This housing joins the body of an electric cylinder to the motor beside it and encloses their belt. Take z = 0 at its open rear face, with the rod axis at x = y = 0.

The body, 51 mm square, seats at z = 25.5 on four M6 cap screws on a 40 mm square, with 10 x 6 mm heads. A 45 mm bearing holder reaches 3.5 mm into the housing. Behind it, an M33 x 1 ring must bear on the bearing at z = 21.5, carrying up to 1,600 N rearward.

The motor axis is at x = 58.5 and its face at z = 18.5. It has a pilot of 38.1 x 1.6 mm and M4 holes on a 47.14 mm square, two of them used, at (34.9, 23.6) and (82.1, -23.6). The belt runs at z = 4 to 13, 12.3 mm either side of the centre line. It needs 2 mm of tensioning, and slips on with the motor 3.8 mm inward.

The cover has 3.5 mm pegs, 2.5 mm high, at (-25.5, 0) and (83.5, 4), and M4 screws at (0, ±26) and (58, ±26). Its four 12 mm bosses at (±20, ±20) reach in to z = 6.5. Switch leads leave the body from grooves centred at (-14.5, ±23). The body's feet bolt down at x = -31, and the housing must not pass that plane. Stay within 135 x 70 mm. We need 10,000 a year.

At 10,000 a year a die casting in A380 pays: walls, lugs and both raised seats come from the die, and cutting is left to the faces, fits, screw holes, threads, slots and notches. Faces to be milled carry 0.4 mm of stock.

The box is 118 x 60 mm with a 2.5 mm ceiling and 2 mm walls at the joint. A 5 mm web behind the holder's bore takes the M33 x 1 thread. About 3.9 mm of it engages, so 1,600 N gives 1,600 / (π x 33 x 3.9) = 4 MPa. The recess under the web runs out through the lugs' fillets, so the die draws without a slide.

The motor's screw slots allow 2 mm of travel. The pilot's slot allows 4.7 mm, of which 4.2 is inward, enough to slip the belt on once the screws are out. Room is milled round the screw heads along the slots. At the screw near x = 82 it cuts into the end wall and leaves 1.6 mm at the joint and 1.3 mm at the ceiling, over a few millimetres of its length.

One peg hole is round and the other a short slot, which absorbs the castings' length error. Two rounded notches let the switch leads out.

The model, in CadQuery:

```python
"""Belt box."""

import math
import cadquery as cq

CENTRES = 58.5  # rod axis to motor axis
CORE = {2: 1.6, 3: 2.5, 4: 3.3, 6: 5, 8: 6.8}  # tap drills
CLEAR = {2: 2.4, 3: 3.4, 4: 4.5, 6: 6.6}  # clearance holes
FINE = 1  # pitch of the M33 thread
LEAD_IN = 0.5  # chamfer of the holder's bore; radius of the box's upper edge and of the peg holes' ends
EDGE = 0.3  # chamfer of small bores and tapped holes
STOCK = 0.4  # left on faces that are machined
DRAFT_OUT = 1.2
DRAFT_IN = 2.5
DRAFT_PIN = 3  # cored holes and low walls
CAST_FILLET = 0.8
WALL = 2.5
BOX_L, BOX_W, BOX_R = 118, 60, 4
BOX_X = (BOX_L - BOX_W) / 2  # middle of the box from the rod axis
BOX_H = 16.5
BOX_RIM = 2  # wall at the joint
CEILING = BOX_H - WALL
SEAT_H = 25.5  # joint face to the body's seat
SEAT_BORE_DEPTH = 4
WEB_T, WEB_ROOM_D = 5, 42  # the web below that bore, which the bearing stopper screws into
WEB_Z = SEAT_H - SEAT_BORE_DEPTH - WEB_T
PAD_H = 18.5  # joint face to the motor's seat
PAD_L, PAD_W, PAD_FOOT_R = 57.2, 57, 0.5
PAD_GAP_L, PAD_GAP_DEPTH = 24.5, 6.5
BELT_SLIDE, BELT_TAKE_UP = 2, 0.5  # the motor's whole slide, and the part of it that lies beyond the belt's nominal length
SLOT_X = CENTRES + BELT_TAKE_UP - BELT_SLIDE / 2
PILOT_SLIDE = 4.7  # its slide with the two screws out: 4.2 inward, and the belt passes the pulley's flange at 3.8
PILOT_SLOT_X = CENTRES + BELT_TAKE_UP - PILOT_SLIDE / 2
HEAD_ROOM_D = 7.6  # milled round the motor screws' heads
WIRE_NOTCH_D, WIRE_NOTCH_DEPTH, WIRE_NOTCH_Y = 3, 4, 24  # lets a switch's lead out of its groove
PLATE_SCREW_X, PLATE_SCREW_Y = (0, 2 * BOX_X), 26
PLATE_SCREWS = [(x, side * PLATE_SCREW_Y) for x in PLATE_SCREW_X for side in (-1, 1)]
PLATE_SCREW_TAP = 9.5
PLATE_SCREW_DRILL = 12
LUG_D = 7.5  # lugs inside the box
PEGS = [(-25.5, 0), (2 * BOX_X + 25.5, 4)]  # locate the plate; one is off the middle, so that it goes on one way only
PEG_D, PEG_H, PEG_PLAY, PEG_SLOT = 3.5, 2.5, 0.4, 0.6  # the second peg's hole is a slot, for the castings' lengths
MOUNT_SQUARE = 40
MOUNT_HOLES = [(sx * MOUNT_SQUARE / 2, sy * MOUNT_SQUARE / 2) for sx, sy in ((1, 1), (-1, 1), (-1, -1), (1, -1))]
BOX_ROOM_R = 1.6
BODY_W = 51
LOBE_R = (BODY_W - MOUNT_SQUARE) / 2
SWITCH_X = -14.5
END_BORE_D = 45
STOPPER_D = 33
MOTOR_R = 4
MOTOR_SQUARE = 47.14
MOTOR_HOLES = [(sx * MOTOR_SQUARE / 2, sy * MOTOR_SQUARE / 2) for sx, sy in ((1, 1), (-1, 1), (-1, -1), (1, -1))]
MOTOR_SCREWS = MOTOR_HOLES[1::2]
MOTOR_PILOT_D = 38.1
MOTOR_PILOT_PLAY = 0.1


def tapered(sketch, start, end, angle, radius=0):
    """The sketch, drawn at height start and narrowing by the draft angle to height end, where its edge is rounded."""
    prism = cq.Workplane("XY").placeSketch(sketch).extrude(abs(end - start), taper=angle)
    if radius:
        prism = prism.faces(">Z").edges().fillet(radius)
    if end < start:
        prism = prism.mirror("XY")
    return prism.translate((0, 0, start))


def turned(steps):
    """A turned piece from the (diameter, height) corners of its half section."""
    return cq.Workplane("XZ").polyline([(d / 2, z) for d, z in steps]).close().revolve(360, (0, 0, 0), (0, 1, 0))


def tapped_hole(size, thread, drilled, mouth=EDGE):
    """What a countersunk, tapped hole takes away below z = 0."""
    below = [(CORE[size], -thread), (CORE[size], -drilled)] if drilled > thread else []
    return turned([(0, 0), (size + 2 * mouth, 0), (size, -mouth), (size, -thread), *below, (0, -drilled)])


def chamfered_bore(d, depth, mouth=LEAD_IN):
    """What a bore with a lead-in takes away below z = 0."""
    return turned([(0, 0), (d + 2 * mouth, 0), (d, -mouth), (d, -depth), (0, -depth)])


def disc(d, x=0, y=0):
    return cq.Sketch().push([(x, y)]).circle(d / 2).reset()


def panel(length, width, radius, x=0, y=0):
    return cq.Sketch().push([(x, y)]).rect(length, width).reset().vertices().fillet(radius).reset()


def under(tool, x, y, z):
    """The tool, put at a place that faces down."""
    return tool.rotate((0, 0, 0), (1, 0, 0), 180).translate((x, y, z))


def slope(angle):
    return math.tan(math.radians(angle))


def box_outside():
    """The box as the cover die forms it, with stock on its seats."""
    seat_w = BODY_W + 2 * (SEAT_H - BOX_H) * slope(DRAFT_OUT)
    pad = (
        panel(PAD_L, PAD_W, MOTOR_R, 2 * BOX_X)
        .push([(2 * BOX_X, -PAD_W / 2), (2 * BOX_X, PAD_W / 2)])
        .rect(PAD_GAP_L, 2 * PAD_GAP_DEPTH, mode="s")
        .reset()
        .vertices()
        .filter(lambda v: abs(v.Center().y) < PAD_W / 2 - PAD_GAP_DEPTH + 0.1)
        .fillet(1)
        .reset()
    )
    opening = cq.Sketch().push([(PILOT_SLOT_X, 0)]).slot(PILOT_SLIDE, MOTOR_PILOT_D - STOCK).reset()

    box = tapered(panel(BOX_L, BOX_W, BOX_R, BOX_X), -STOCK, BOX_H, DRAFT_OUT, LEAD_IN)
    box = box.union(tapered(panel(seat_w, seat_w, LOBE_R), BOX_H, SEAT_H + STOCK, DRAFT_OUT))
    reach = seat_w / 2 + 0.1
    foot = cq.selectors.BoxSelector((-reach, -reach, BOX_H - 0.01), (reach, reach, BOX_H + 0.01))
    box = box.edges(foot).fillet(CAST_FILLET)

    box = box.union(tapered(pad, BOX_H, PAD_H + STOCK, DRAFT_PIN))
    pad_foot = cq.selectors.BoxSelector(
        (2 * BOX_X - PAD_L / 2 - 0.1, -PAD_W / 2 - 0.1, BOX_H - 0.1),
        (2 * BOX_X + PAD_L / 2 + 0.1, PAD_W / 2 + 0.1, BOX_H + 0.1),
        boundingbox=True,
    )
    box = box.edges(pad_foot).fillet(PAD_FOOT_R)

    box = box.cut(tapered(disc(END_BORE_D - 1.5 * STOCK), SEAT_H + STOCK, SEAT_H - SEAT_BORE_DEPTH + STOCK, DRAFT_PIN, CAST_FILLET))
    box = box.cut(tapered(disc(STOPPER_D - FINE - STOCK), WEB_Z + WEB_T + STOCK, WEB_Z, DRAFT_PIN))
    box = box.cut(tapered(opening, PAD_H + STOCK, CEILING, DRAFT_PIN))
    for x, y in MOUNT_HOLES:
        box = box.cut(tapered(disc(CLEAR[6] - STOCK, x, y), SEAT_H + STOCK, CEILING, DRAFT_IN))
    return box


def at_lug_root(vertex):
    """Whether a corner of the belt's room is one where a lug meets the wall."""
    at = vertex.Center()
    return LUG_D / 2 + 0.1 < min(math.dist((at.x, at.y), lug) for lug in PLATE_SCREWS + PEGS) < LUG_D


def box_casting():
    room = (  # the belt's room
        panel(BOX_L - 2 * BOX_RIM, BOX_W - 2 * BOX_RIM, BOX_R - BOX_RIM + STOCK, BOX_X)
        .push([(x, y + math.copysign(LUG_D, y)) for x, y in PLATE_SCREWS])
        .slot(2 * LUG_D, LUG_D, 90, mode="s")
        .reset()
        .push([(x + math.copysign(LUG_D, x), y) for x, y in PEGS])
        .slot(2 * LUG_D, LUG_D, mode="s")
        .reset()
        .vertices()
        .filter(at_lug_root)
        .fillet(BOX_ROOM_R)
        .reset()
    )
    slot = cq.Sketch().push([PEGS[1]]).slot(PEG_SLOT, PEG_D + PEG_PLAY).reset()

    box = box_outside()
    box = box.cut(tapered(room, -STOCK, CEILING, DRAFT_IN, CAST_FILLET))
    box = box.cut(tapered(disc(WEB_ROOM_D), CEILING - CAST_FILLET, WEB_Z, DRAFT_PIN, CAST_FILLET))  # runs on through the lugs' fillets, so that the die draws
    for hole in (disc(PEG_D + PEG_PLAY, *PEGS[0]), slot):
        box = box.cut(tapered(hole, -STOCK, PEG_H + 1, DRAFT_PIN, LEAD_IN))
    for x, y in PLATE_SCREWS:
        box = box.cut(tapered(disc(CORE[4] - EDGE, x, y), -STOCK, PLATE_SCREW_TAP - 2, DRAFT_PIN))
    return box


# the joint face and the body's seat
box = box_casting().intersect(cq.Workplane("XY").box(2 * BOX_L, 2 * BOX_W, SEAT_H, centered=(True, True, False)))
# the motor's seat
box = box.cut(cq.Workplane("XY", origin=(2 * BOX_X, 0, PAD_H)).box(BOX_W, BOX_W, 1, centered=(True, True, False)))
# centres the bearing holder
box = box.cut(chamfered_bore(END_BORE_D, SEAT_BORE_DEPTH).translate((0, 0, SEAT_H)))
# M33 x 1 for the bearing stopper
box = box.cut(under(chamfered_bore(STOPPER_D, WEB_T, EDGE), 0, 0, WEB_Z))
box = (
    box.copyWorkplane(cq.Workplane("XY", origin=(0, 0, SEAT_H)))
    .pushPoints(MOUNT_HOLES)
    .hole(CLEAR[6], SEAT_H - CEILING + 1)
)

# the motor's pilot and screws slide to tighten the belt
motor_slots = [(SLOT_X + x, y) for x, y in MOTOR_SCREWS]
pilot_d = MOTOR_PILOT_D + MOTOR_PILOT_PLAY
box = box.cut(
    cq.Workplane("XY", origin=(0, 0, CEILING))
    .pushPoints([(PILOT_SLOT_X, 0)])
    .slot2D(PILOT_SLIDE + pilot_d, pilot_d)
    .extrude(PAD_H - CEILING)
)
box = box.cut(
    cq.Workplane("XY", origin=(0, 0, CEILING))
    .pushPoints(motor_slots)
    .slot2D(BELT_SLIDE + CLEAR[4], CLEAR[4])
    .extrude(PAD_H - CEILING)
)
box = box.cut(
    cq.Workplane("XY")
    .pushPoints(motor_slots)
    .slot2D(BELT_SLIDE + HEAD_ROOM_D, HEAD_ROOM_D)
    .extrude(CEILING)
)
for x, y in PLATE_SCREWS:
    box = box.cut(under(tapped_hole(4, PLATE_SCREW_TAP, PLATE_SCREW_DRILL), x, y, 0))

notch = (  # below each switch groove
    cq.Workplane("XY", origin=(SWITCH_X, WIRE_NOTCH_Y + WIRE_NOTCH_D, SEAT_H - WIRE_NOTCH_DEPTH))
    .slot2D(3 * WIRE_NOTCH_D, WIRE_NOTCH_D, 90)
    .extrude(2 * WIRE_NOTCH_DEPTH)
    .faces("<Z")
    .edges()
    .fillet(WIRE_NOTCH_D / 2 - 0.01)
)
box = box.cut(notch).cut(notch.mirror("XZ"))

result = box
```
